Servo motor body: it holds the stator, sheds its heat and joins the two end shields. z runs rearward from its front face.

- Front flange: spigot 118 x 7, at z 0.
- Rear shield: spigot 125 x 7, at z 178. Both spigots carry O-rings.
- Stator stack: 120.18 mm across, from z 32 to 132, gripped up to 150 °C. Its key, 5 mm wide, stands 2 mm proud at 45°.
- Four M5 tie screws run the full length at ±58 and ±36 mm.
- Four M8 mounting bolts with 16 mm washers sit on the front flange at the corners, on a 165 mm circle, and are tightened from behind.
- Two labels, 64 x 22 mm, go on one face.

Peak torque is 28.65 Nm. Air cools it without a fan, and it gets hosed down. We need 400 a year, inside a 150 mm square.

Fins, screw holes and open corners all run the same way, so the body is a 6063 extrusion, sawn to 178 mm. Ten grooves on each face add about 460 mm of cooled outline. A plain strip between them takes the labels.

All bores are turned in one chucking. The stack's bore is 120 mm, which leaves 0.18 mm of shrink. Aluminium outgrows steel by that much over 130 K, so the grip lasts to 150 °C. The wall is stretched by up to 0.18 / 120, about 104 MPa on average, but more under the grooves: to be tested.

The 118 mm front bore leaves a 1 mm step that stops the stack at z 32. A 3 mm wide relief behind the step keeps the corner clean. The keyway runs out at the rear, so the stack and its key slide in together.

At the front, each corner is opened to a 17 mm radius for 30 mm, to give the bolts and their tool room.

CAD program (FreeCAD, mm):

```python
"""Motor housing."""

import math

import FreeCAD as App
import Part
from FreeCAD import Vector

CLEAR = {3: 3.4, 4: 4.5, 5: 5.5, 6: 6.6, 8: 9, 10: 11}
STATOR_KEY = (5, 5, 99, 3, 2.3)  # key steel DIN 6880, with end play between the end insulators


def polar(radius, angle):
    return radius * math.cos(math.radians(angle)), radius * math.sin(math.radians(angle))


def corners(x, y):
    return [(x, y), (-x, y), (-x, -y), (x, -y)]


BOLT_CIRCLE = 165
FLANGE_BOLTS = [polar(BOLT_CIRCLE / 2, 45 + 90 * k) for k in range(4)]
FRAME = 140
FRONT_T = 13
HOUSING_L = 178
FIN_GROOVES = [(18.25 + 5.5 * k, 7 if k < 4 else 3) for k in range(5)]  # middle and depth
FIN_GAP, NOTCH, NOTCH_R, RELIEF_R, RELIEF_L, RELIEF_CONE = 3.5, 55, 9, 17, 30, 60
TIE_SCREWS = corners(58, 36)
FRONT_REGISTER_R = 59
REAR_REGISTER_R = 62.5
MOTOR_SPIGOT_L = 7
STATOR_RELIEF_R = 62.5
STATOR_RELIEF_W = 3
STATOR_R = 60
STACK_Z = 45
STATOR_KEY_TURN = 45
REAR_STEP = HOUSING_L - MOTOR_SPIGOT_L - 1
HOUSING_BORE = [
    (FRONT_REGISTER_R + 1, 0), (FRONT_REGISTER_R, 1), (FRONT_REGISTER_R, STACK_Z - FRONT_T), (STATOR_R, STACK_Z - FRONT_T), (STATOR_R, REAR_STEP - 1),
    (STATOR_R + 1, REAR_STEP), (REAR_REGISTER_R, REAR_STEP), (REAR_REGISTER_R, HOUSING_L - 1), (REAR_REGISTER_R + 1, HOUSING_L)]


def turned(profile):
    """A solid turned piece about Z, from the corners (r, z) of its outside, bottom to top."""
    pieces = []
    for (r1, z1), (r2, z2) in zip(profile, profile[1:]):
        if z1 == z2:
            continue
        if r1 == r2:
            pieces.append(Part.makeCylinder(r1, z2 - z1, Vector(0, 0, z1)))
        else:
            pieces.append(Part.makeCone(r1, r2, z2 - z1, Vector(0, 0, z1)))
    return pieces[0].multiFuse(pieces[1:])


def hub_keyway(key, bore, z, length):
    return Part.makeBox(bore / 2 + key[4], key[0], length, Vector(0, -key[0] / 2, z))


def fin_groove(middle, depth):
    groove = Part.makeBox(FIN_GAP, 2 * depth, HOUSING_L, Vector(middle - FIN_GAP / 2, FRAME / 2 - depth, 0))
    return groove.makeFillet(1, [e for e in groove.Edges if abs(e.Length - HOUSING_L) < 1e-6])


def housing_outline():
    """The extruded section: five grooves each side of a label strip on every face, and notched corners for the bolts."""
    outline = Part.makeBox(FRAME, FRAME, HOUSING_L, Vector(-FRAME / 2, -FRAME / 2, 0))
    side = [
        Part.makeBox(FRAME / 2, FRAME / 2, HOUSING_L, Vector(NOTCH, NOTCH, 0)),
        Part.makeCylinder(NOTCH_R, HOUSING_L, Vector(*FLANGE_BOLTS[0], 0)),
    ]
    for middle, depth in FIN_GROOVES:
        side += [fin_groove(middle, depth), fin_groove(-middle, depth)]
    for k in range(4):
        outline = outline.cut([s.rotated(Vector(0, 0, 0), Vector(0, 0, 1), 90 * k) for s in side])
    return outline.cut([Part.makeCylinder(CLEAR[5] / 2, HOUSING_L, Vector(x, y, 0)) for x, y in TIE_SCREWS])


housing = housing_outline()
housing = housing.cut(turned(HOUSING_BORE))
housing = housing.cut(Part.makeCylinder(STATOR_RELIEF_R, STATOR_RELIEF_W, Vector(0, 0, STACK_Z - FRONT_T)))
keyway = hub_keyway(STATOR_KEY, 2 * STATOR_R, STACK_Z - FRONT_T, HOUSING_L)
housing = housing.cut(keyway.rotated(Vector(0, 0, 0), Vector(0, 0, 1), STATOR_KEY_TURN))
run_out = (RELIEF_R - NOTCH_R + 1) / math.tan(math.radians(RELIEF_CONE / 2))
relief = turned([(RELIEF_R, 0), (RELIEF_R, RELIEF_L), (NOTCH_R - 1, RELIEF_L + run_out)])
for x, y in FLANGE_BOLTS:
    housing = housing.cut(relief.translated(Vector(x, y, 0)))

result = housing.removeSplitter()
Part.show(result)
```
